- Side plate of a forklift's carriage. It joins two cross-bars that carry the forks to the two mast rollers on its side.
- Datum: the bars' back face, and the pad on which the plate lands when the carriage is down.
- Bars: 21 to 127 mm and 315 to 428 mm up.
- Rollers: on stubs with spigots 25 mm in diameter and 10 mm long, 145 mm behind the datum, 85 and 425 mm up. Each presses 12 kN fore or aft, 16 mm outside the plate.
- Landing pad: 105 to 145 mm behind the datum.
- A fixed beam crosses below, up to 62 mm behind the datum, its top level with the pad. Keep 15 mm clear of it.
- Room: 25 mm in thickness; a fixed tie passes 208 mm behind the datum.
- Stubs and bars are joined for good. 200 a year.

Each roller stands level with a bar, so its 12 kN goes through the plate into that bar, and a flat plate is enough. The force acts 26 mm outside the plate's middle and bends it: over the upper bar's 113 mm height, 12,000 x 26 / 7,530 mm³ = 41 MPa. The upper roller also stands 53.5 mm above that bar's middle, which adds 12,000 x 53.5 / 42,600 mm³ = 15 MPa at the bar's top edge, and the direct pull adds 12,000 / 2,260 mm² = 5 MPa. That makes 61 MPa, under a fifth of the steel's yield point of 345 MPa.

The thickness comes from the stubs. Their spigots fill 10 mm of the 25 mm holes, and 20 mm of plate leaves another 10 mm for a plug weld from the inner side. It also stays 5 mm within the room.

The plate is laser-cut S355, 190 mm deep and 485 mm high, which puts its rear edge 18 mm ahead of the fixed tie. The lower edge lands on the pad at the back, and is raised 21 mm at the front to clear the beam. Corners are rounded 20 to 30 mm. The stub holes are drilled in a jig, since they set the rollers' line.

The model, in build123d:

```python
"""Carriage cheek. Its lower edge is raised where it comes down over the fixed beam.

The bars' back face lies at x = -70 and the landing pad's top at z = 105; +x points backward, away from the forks.
"""

from typing import NamedTuple
from build123d import *

Y = Vector(0, 1, 0)
CLEARANCE, FLOOR_T = 33, 12
FLOOR = CLEARANCE + FLOOR_T
BEAM_EAR_X = -85
RAIL_DEPTH = 150
RAIL_WALL = 12
TRACK_X = RAIL_DEPTH / 2
PAD_T = 5
MIDDLE_FOOT_T, INNER_FOOT_T = 20, 25
MIDDLE_Z = FLOOR + PAD_T + MIDDLE_FOOT_T
INNER_Z = MIDDLE_Z + PAD_T + INNER_FOOT_T
CARRIAGE_ROLLERS = (190, 530)
STUB_SPIGOT = 25
BAR_T = 25
BAR_FACE = BEAM_EAR_X - 10
BAR_BACK = BAR_FACE + BAR_T
BAR_BOTTOM = 126
CARRIAGE_CHEEK_T = 20
CARRIAGE_CHEEK_END = 120
CARRIAGE_CHEEK_TOP = 590


def outline(corners, on=Plane.XY):
    """A closed outline through corners (u, v), or (u, v, radius) where it is rounded."""
    with BuildSketch() as sketch:
        with BuildLine():
            Polyline([corner[:2] for corner in corners], close=True)
        make_face()
        for u, v, radius in (corner for corner in corners if len(corner) == 3):
            fillet(sketch.vertices().sort_by_distance((u, v, 0))[0], radius)
    return on * sketch.sketch


def lengthwise(y):
    """Sketch plane in (x, z); it extrudes toward -y."""
    return Plane.XZ.offset(-y)


DRILL_POINT = 0.3  # 118 degrees: length of the point over the diameter


class Drilling(NamedTuple):
    """A hole from a point on the surface: full diameter d to depth, a thread to tap_depth (fine: its pitch), a countersink of diameter sink."""
    at: Vector
    along: Vector
    d: float
    depth: float
    tap: float = 0
    tap_depth: float = 0
    sink: float = 0
    reamed: bool = False
    fine: float = 0


def drilled(at, along, d, depth, **more):
    return Drilling(Vector(at), along, d, depth, **more)


def hole_form(hole):
    mouth = [(0, -1), (hole.sink, -1), (hole.sink, 0), (hole.d, (hole.sink - hole.d) / 2)] if hole.sink else [(0, -1), (hole.tap or hole.d, -1)]
    thread = [(hole.tap, hole.tap_depth), (hole.d, hole.tap_depth)] if hole.tap else []
    profile = [*mouth, *thread, (hole.d, hole.depth), (0, hole.depth + DRILL_POINT * hole.d)]
    return Plane(hole.at, z_dir=hole.along) * Solid.revolve(Face(Wire.make_polygon([(d / 2, 0, z) for d, z in profile])), 360, Axis.Z)


def drill(holes):
    add([hole_form(hole) for hole in holes], mode=Mode.SUBTRACT)


def stub_holes(heights, x=0, wall=RAIL_WALL):
    return [drilled((x, 0, z), Y, STUB_SPIGOT, wall + 1) for z in heights]


CARRIAGE_CHEEK_HOLES = stub_holes(CARRIAGE_ROLLERS, TRACK_X, CARRIAGE_CHEEK_T)

low = INNER_Z + PAD_T
with BuildPart() as part:
    extrude(outline([(BAR_BACK, BAR_BOTTOM), (0, BAR_BOTTOM, 20), (BAR_BOTTOM - low, low, 20), (CARRIAGE_CHEEK_END, low, 20),
                     (CARRIAGE_CHEEK_END, CARRIAGE_CHEEK_TOP, 30), (BAR_BACK, CARRIAGE_CHEEK_TOP, 30)], lengthwise(0)), CARRIAGE_CHEEK_T, dir=Y)
    drill(CARRIAGE_CHEEK_HOLES)

result = part.part
```
